Sole of a prosthetic foot. It ties the toe end of the foot's leaf springs to the heel end, so that they bend together. Datum: heel end of the sole on the ground, midline.
- Toe: two capped leaf tips, 17.1 mm wide, at y = ±13 mm, noses at x = 205 mm, z = 11 to 17 mm. They move up and down separately.
- Heel: one capped leaf end, 44.5 mm wide, nose at x = 12 mm, z = 7 to 12 mm. The nose leans 5.5°, its lower edge rearmost.
- The tie must never go slack. It pulls up to 1,600 N in a step.
- It goes on after the leaves are assembled and must not come off in use.
- Shell inside: 240 mm long, 77 mm wide at the ball, 63 mm at the heel. A web 8 mm wide and 18 mm deep parts the big toe.
- Rain, sweat, grit.
- 2,000 a year. Moulds open in two halves, with one slide at most.

The part must stretch to go on, then hold 1,600 N for years. I mould it in a polyester elastomer of 63 Shore D, which yields at about 20 MPa. The strap is weakest at x = 153 mm, beside the slit, where the toe pockets' floors thin it from 4.9 to 3.8 mm over 36 of its 58 mm: 1,600 / 240 = 6.7 MPa.

Its pockets are 0.3 mm short at the toe and 2.4 mm at the heel. Over 190 mm that is 1.4% of stretch, which keeps it taut.

A hood covers both toe tips, and the slide forms its two pockets. At the heel a hook, 20 mm wide, laps 4 mm over the cap. It would need a second slide, so the mould reaches it through a window in the sole. The heel pocket's end wall leans 5.5° with the nose, so the pull also presses the cap down on its seat. The mould must open 5.5° off upright too, or that wall would catch in it.

A slit from x = 150 mm forward lets the two toe halves move separately. Three ribs stand in the thinned heel floor.

The part in build123d (millimetres):

```python
"""Base spring."""

import math
from functools import cache
from build123d import *

UNIT_AT, LEAN = (66.5, 77), 5  # foot of the shock unit that the leaves are bolted to, and the degrees it leans back while the bare foot lies flat
FLAT_X = 20.5  # from the shock unit's axis to the flat on its back that the leaves are bolted to
LEAF_W = 56
LEAF_TOP = 77.8
LEAF_GAP = 0.5
FOREFOOT_T = 7.2
TOE_T = 3.8
ATTACHMENT_T = 6
UPRIGHT_L, MIDFOOT_L, FOREFOOT_L = 53.3, 70.5, 125
ANKLE_RUN = [(UPRIGHT_L, 0), (55, -23), (28.3, 86), (100, 9.5)]  # middle of the gap between the two upright leaves
ANKLE_AT = 59  # degrees into the tightest bend
TOE_RUN = [(27, 20.5), (6, 0)]  # inside the toe pockets
TIP_Y = 13
TIP_W = 14.5
TIP_R = 5
HEEL_RUN = [(22, 0), (115, 5), (115, 9), (115, 14.5), (20, 0), (60, -8), (13, 0)]
HEEL_THICKNESS = [6, 6, 5.9, 5.3, 4.4, 3.7, 3.3, 3.3]
HEEL_W = 43
HEEL_R = 8
HEEL_DRAFT = 1
SCREW_FROM_END = 14
CAP_WALL = 1.3
CAP_DRAFT = 1
POCKET_PLAY = 0.1
POCKET_DRAFT = 0.5
TOE_PRELOAD, HEEL_PRELOAD = 0.3, 2.4
TOE_CAP_NOSE = 2.4
TOE_CAP_T = 2
TOE_CAP_SLOPE = 15
HEEL_CAP_L, HEEL_CAP_NOSE, HEEL_CAP_T, HEEL_CAP_SLOPE = 12, 2.7, 2.5, 5
SOLE_LINE = [(-2, 2.4), (4, 0.8), (10, 0.15), (18, 0), (27, 0.7), (44, 3.4), (60, 5.8), (75, 6.9), (90, 6.2), (99, 5.1), (109, 3.2), (118, 2.7),
             (128, 1.5), (144, 0.15), (160, 0), (173, 0.15), (186, 0.8), (207, 3.4), (224, 6.9), (238, 11.3)]
DECK_LINE = [(-2, 7.4), (10, 7), (22, 6.7), (31, 7), (43, 8.5), (56, 10.7), (72, 12.5), (86, 11.7), (98, 10.4), (115, 8.5), (132, 6.4), (144, 5.3),
             (158, 4.8), (162, 5.1), (166, 6.5), (171, 7.7), (178, 8), (194, 9.2), (211, 11.7), (223, 14.5), (238, 18.3)]
BASE_PLAN = [(0, -27.2, 18), (38, -29.7, 150), (132, -27.3, 90), (192, -43, 95), (235, -38.5, 3.5), (235.5, -27.8, 3.5), (215, -26, 4.5), (215, -15, 4.5),
             (235, -11.8, 3.5), (235, 4, 12), (205, 33, 50), (135, 27, 150), (38, 29.7, 150), (0, 27.2, 18)]
SOLE_EDGE_R, DECK_EDGE_R, DRAFT = 2.5, 1.2, 1.5
BASE_SLIT_W, BASE_SLIT_FROM = 3.5, 150
CUP_LEVELS = [(2, 2.9, 27, 17), (6, 3.1, 26.8, 17), (9.5, 3.5, 26.6, 17), (12.5, 4.4, 26.2, 16.5), (15, 6.4, 25.4, 16), (16.8, 10, 24.1, 14.5), (18, 15, 22.3, 13), (18.9, 20, 19.7, 11)]
CUP_TOP_LINE = [(-2, 19.2), (17, 18.8), (27, 16.8), (35, 15.9), (45, 15.4), (66, 15.2), (73, 14.4), (82, 11.7), (88, 10)]
CUP_ROOF_END, CUP_INSIDE_W, CUP_CORNER_R, CUP_SEAT_L = 19, 45.5, 9, 8  # the leaf's end lies on a seat
CUP_HOOK_W, CUP_HOOK_LAP, CUP_LEAD_IN = 20, 4, 0.8  # a hook laps over the heel cap, so the base spring is stretched under 4% to put it on
BASE_PULL = 5.5
CUP_FLOOR_LINE = [(15, 4.3), (27, 4.9), (44, 7.6), (60, 10.4), (72, 13.2)]
RIBS, RIB_W, RIB_PITCH, RIB_FROM = 3, 2.5, 9.5, 26
HOOD_PLAN = [(160, -28.6, 1), (192, -30, 60), (212.5, -26.5, 13), (212.5, 24.5, 14), (190, 28.2, 60), (160, 27, 1)]
HOOD_SIDE = [(163, 3.5, 0), (175.5, 11.5, 8), (180, 23.3, 2), (216, 20.3, 0), (216, 7, 0), (190, 4, 0)]
HOOD_DRAFT, HOOD_EDGE_R, HOOD_FOOT_R, CUP_EDGE_R = 9, 2.2, 1, 0.8
HANGING = (Align.CENTER, Align.CENTER, Align.MAX)


def advance(at, size, turn):
    """The station at the end of one straight or bend."""
    if not turn:
        return at * Pos(size, 0)
    radius = math.copysign(size, turn)
    return at * Pos(0, radius) * Rot(0, 0, turn) * Pos(0, -radius)


def stations(start, run):
    """A station at each end of each straight and bend: x along the run, y to its left."""
    found = [start]
    for size, turn in run:
        found.append(advance(found[-1], size, turn))
    return found


def upright(station):
    """A station of the side outline as a place in space, with y across the foot."""
    return Location((station.position.X, 0, station.position.Y), (0, -station.orientation.Z, 0))


def rounded(corners):
    """A face inside corners (x, y, radius)."""
    with BuildSketch() as face:
        Polygon(*[c[:2] for c in corners], align=None)
        for x, y, radius in corners:
            if radius:
                fillet(face.vertices().sort_by_distance((x, y))[0], radius)
    return face.sketch.face()


def fair(points):
    """A fair curve through points that doesn't overshoot them."""
    rates = [(b[1] - a[1]) / (b[0] - a[0]) for a, b in zip(points, points[1:])]
    slopes = [rates[0], *(2 * p * q / (p + q) if p * q > 0 else 0 for p, q in zip(rates, rates[1:])), rates[-1]]
    return Edge.make_spline([Vector(p) for p in points], [Vector(1, s) for s in slopes], parameters=[p[0] for p in points], scale=False)


def between(lower, upper):
    """The side outline between two fair curves."""
    return Face(Wire([fair(lower), Edge.make_line(lower[-1], upper[-1]), fair(upper), Edge.make_line(upper[0], lower[0])]))


def across(side, width):
    """A side outline drawn out across the foot."""
    return Solid.extrude(Plane.XZ.offset(-width / 2) * side.face(), (0, -width, 0))


CLAMP_TOP = Pos(-FLAT_X - FOREFOOT_T - LEAF_GAP / 2, LEAF_TOP) * Rot(0, 0, -90)
ANKLE = advance(stations(CLAMP_TOP, ANKLE_RUN)[2], ANKLE_RUN[2][0], ANKLE_AT)
SEAM_TOP = ANKLE.inverse() * CLAMP_TOP
FOREFOOT_RUN = [*ANKLE_RUN, (FOREFOOT_L, 0), *TOE_RUN]
ATTACHMENT_RUN = [*ANKLE_RUN, (MIDFOOT_L, 0)]
ATTACHMENT_UNDER = -LEAF_GAP / 2 - ATTACHMENT_T
ATTACHMENT_END = stations(SEAM_TOP, ATTACHMENT_RUN)[-1]
MIDFOOT = ATTACHMENT_END * Pos(-SCREW_FROM_END, ATTACHMENT_UNDER)
TOE = stations(SEAM_TOP, FOREFOOT_RUN)[-1] * Pos(0, LEAF_GAP / 2 + TOE_T)
HEEL_START = Pos(SCREW_FROM_END, 0) * Rot(0, 0, 180)
HEEL_END = stations(HEEL_START, HEEL_RUN)[-1]
HEEL_END_W = HEEL_W + 2 * HEEL_END.position.Y * math.tan(math.radians(HEEL_DRAFT))
TOE_CAP = upright(TOE * Pos(0, TOE_CAP_T) * Rot(0, 0, -TOE_CAP_SLOPE))
HEEL_CAP = upright(HEEL_END * Rot(0, 0, 180) * Pos(0, HEEL_CAP_T) * Rot(0, 0, HEEL_CAP_SLOPE)) * Rot(0, 0, 180)
UNIT = upright(Pos(*UNIT_AT) * Rot(0, 0, LEAN))
LEAVES = UNIT * upright(ANKLE)
HEEL = LEAVES * upright(MIDFOOT)
HEEL_WALL = Pos((HEEL * HEEL_CAP * Pos(HEEL_CAP_NOSE - HEEL_PRELOAD, 0, 0)).position) * Rot(0, BASE_PULL, 0)


def end_plan(length, width, radius):
    """A leaf's rounded end at x = 0, reaching back along -x."""
    return rounded([(-length, -width / 2, 0), (0, -width / 2, radius), (0, width / 2, radius), (-length, width / 2, 0)])


def heel_floor():
    """The underside of the heel leaf's end, in that leaf's frame."""
    return upright(HEEL_END * Pos(0, HEEL_THICKNESS[-1]) * Rot(0, 0, 180))


def toe_pockets():
    """The room for each capped tip, between the cap's top and the leaf's underside; it widens toward its mouth."""
    length, radius = 48, TIP_R + CAP_WALL
    half, end = (TIP_W + POCKET_PLAY) / 2 + CAP_WALL, TOE_CAP_NOSE - TOE_PRELOAD
    mouth = half + length * math.tan(math.radians(POCKET_DRAFT))
    with BuildPart() as rooms:
        for y in (-TIP_Y, TIP_Y):
            extrude(LEAVES * TOE_CAP * Pos(0, y, 0) * rounded([(-length, -mouth, 0), (end, -half, radius), (end, half, radius), (-length, mouth, 0)]), -25)
        with Locations(LEAVES * upright(TOE) * Pos(0, 0, -TOE_T)):
            Box(200, 200, 50, align=HANGING, mode=Mode.SUBTRACT)
    return rooms.part


def heel_window():
    """Up through the sole, flush with the pocket's end wall, to the underside of the hook and its lead-in."""
    rise, flat = 3, HEEL_CAP_NOSE - HEEL_PRELOAD - CUP_HOOK_LAP + CUP_LEAD_IN
    with BuildPart() as window:
        with BuildSketch(Plane(HEEL_WALL * Pos(rise * math.tan(math.radians(DRAFT)), 0, rise) * Rot(180, 0, 0))):
            Rectangle(CUP_HOOK_LAP + CUP_LEAD_IN / 2, CUP_HOOK_W, align=(Align.MIN, Align.CENTER))
        extrude(amount=20, taper=-DRAFT)
        add(HEEL * HEEL_CAP * across(rounded([(-20, -30, 0), (20, -30, 0), (20, 0, 0), (flat, 0, 0), (-20, 20 + flat, 0)]), 2 * CUP_HOOK_W), mode=Mode.INTERSECT)
    return window.part


def heel_pocket():
    """The heel cap's room, open upward on both sides of the hook."""
    plan = HEEL_WALL * Rot(0, 0, 180) * end_plan(2 * HEEL_CAP_L, HEEL_END_W + 2 * (CAP_WALL + POCKET_PLAY), HEEL_R + CAP_WALL)
    with BuildPart() as room:
        extrude(plan, 10, taper=-CAP_DRAFT)
        extrude(plan, -8, taper=CAP_DRAFT)
        with Locations(HEEL * heel_floor()):
            Box(200, 200, 50, align=HANGING, mode=Mode.SUBTRACT)
        with BuildSketch(Plane(HEEL * HEEL_CAP)):
            Rectangle(60, CUP_HOOK_W)
        extrude(amount=12, taper=DRAFT, mode=Mode.SUBTRACT)
        add(heel_window())
    return room.part


def heel_cup():
    """The dome behind the heel and the two walls that run forward from it."""
    front = CUP_TOP_LINE[-1][0] + 2
    with BuildPart() as cup:
        loft([Pos(0, 0, z) * rounded([(front, half, 0), (rear, half, r), (rear, -half, r), (front, -half, 0)]) for z, rear, half, r in CUP_LEVELS])
        add(across(between([(x, z + 3) for x, z in SOLE_LINE if x < 95], CUP_TOP_LINE), 2 * LEAF_W), mode=Mode.INTERSECT)
        extrude(Pos(CUP_ROOF_END, 0) * Rot(0, 0, 180) * end_plan(front, CUP_INSIDE_W - 0.6, CUP_CORNER_R), 25, taper=-DRAFT, mode=Mode.SUBTRACT)
        crests = cup.faces().filter_by(GeomType.EXTRUSION).filter_by(lambda f: abs(f.center().Y) > CUP_CORNER_R)
        fillet(crests.edges().filter_by(lambda e: e.length > 30), CUP_EDGE_R)
    return cup.part


def heel_floor_recess():
    """Thins the floor under the heel leaf to an even wall, between three ribs."""
    start, end = CUP_FLOOR_LINE[0][0], CUP_FLOOR_LINE[-1][0]
    with BuildPart() as recess:
        with BuildSketch():
            with GridLocations(0, RIB_PITCH, 1, RIBS + 1):
                with Locations((RIB_FROM, 0)):
                    RectangleRounded(end - RIB_FROM, RIB_PITCH - RIB_W, 2.5, align=(Align.MIN, Align.CENTER))
        extrude(amount=20, taper=-DRAFT)
        add(across(between(CUP_FLOOR_LINE, [(start, 18), (end, 18)]), 2 * LEAF_W), mode=Mode.INTERSECT)
    return recess.part


def toe_hood():
    with BuildPart() as hood:
        extrude(rounded(HOOD_PLAN), 25, taper=HOOD_DRAFT)
        add(across(rounded(HOOD_SIDE), 2 * LEAF_W), mode=Mode.INTERSECT)
        roof = hood.faces().filter_by(GeomType.PLANE).sort_by(Axis.Z)[-1]
        fillet(roof.edges().sort_by(Axis.X)[1:], HOOD_EDGE_R)
    return hood.part


@cache
def make_base_spring():
    wide = 120
    with BuildPart() as base:
        extrude(rounded(BASE_PLAN), 25, taper=DRAFT)
        add(across(between(SOLE_LINE, DECK_LINE), wide), mode=Mode.INTERSECT)
        sole, deck = base.faces().sort_by(SortBy.AREA)[-2:].sort_by(Axis.Z)
        fillet(sole.edges(), SOLE_EDGE_R)
        fillet(base.faces().sort_by(SortBy.AREA)[-1].edges(), DECK_EDGE_R)
        for hump, radius in ((heel_cup(), CUP_EDGE_R), (toe_hood(), HOOD_FOOT_R)):
            before = base.part
            add(hump)
            fillet(new_edges(before, hump, combined=base.part), radius)
        with Locations(HEEL * heel_floor()):
            Box(CUP_SEAT_L, CUP_INSIDE_W + 1, 3, align=(Align.MIN, Align.CENTER, Align.MAX))
        add([toe_pockets(), heel_pocket(), heel_floor_recess()], mode=Mode.SUBTRACT)
        with BuildSketch(Plane.XY.offset(-1)):
            with Locations((BASE_SLIT_FROM, 0)):
                SlotOverall(100, BASE_SLIT_W - 0.4, align=(Align.MIN, Align.CENTER))
        extrude(amount=26, taper=-1, mode=Mode.SUBTRACT)
    return base.part


result = make_base_spring()
```
